Fine setting of a drone's arm latch needs a screw that changes a strut's length by 0.2 mm a turn. The strut's two ends face each other 12 mm apart; one is tapped M4, the other M4 × 0.5, each 7.5 mm deep. Between them, besides the means of turning the screw, go two lock nuts, 7 mm across flats and 2.2 mm thick, one against each end, with room to loosen them. All this lies in a lever channel 10.2 mm wide. The screw carries 700 N in compression, is set once at assembly and again when the joint wears, and gets wet. The yearly need is 600.

With both threads right-handed, a turn moves one end by 0.7 mm and the other back by 0.5 mm, which gives the 0.2 mm. The screw is 24 mm long and enters each end by 6 mm, leaving 1.5 mm of thread for adjustment.

A hexagon in the middle, 3 mm thick and 6.35 mm across flats, takes the spanner. I start from hexagon bar, so the flats need no milling, and turn and thread both sides. Each nut has 2.3 mm between itself and the hexagon when tight.

Beside the hexagon the threads run out into necks 3 mm across and 1.5 mm long. They are the weakest section: 700 N on 7.1 mm² is 99 MPa. Quenched and tempered 42CrMo4 has plenty in hand for that and for the nuts' tightening. Zinc plating keeps the threads from rusting fast.

The part in CadQuery (millimetres):

```python
"""Strut adjuster. Along z, with z = 0 at the pivot in the strut's M4 end. That end's face is at z = 21, the M4 x 0.5 end's at z = 33: the coarse thread is below the hexagon, the fine one above."""

import math

import cadquery as cq

ADJUSTER_X, ADJUSTER_HEX, ADJUSTER_FLATS, ADJUSTER_NECK = (15, 39), (25.5, 28.5), 6.35, (3, 1.5)

(start, end), (low, high), (neck, relief) = ADJUSTER_X, ADJUSTER_HEX, ADJUSTER_NECK
screw = (
    cq.Workplane("XZ")
    .polyline([(0, start), (1.5, start), (2, start + 0.5), (2, low - relief), (neck / 2, low - relief), (neck / 2, high + relief), (2, high + relief), (2, end - 0.5), (1.5, end), (0, end)])
    .close()
    .revolve(360, (0, 0), (0, 1))
)
hexagon = (
    cq.Workplane("XY")
    .workplane(offset=low)
    .polygon(6, ADJUSTER_FLATS / math.cos(math.pi / 6))
    .extrude(high - low)
)

result = screw.union(hexagon)
```
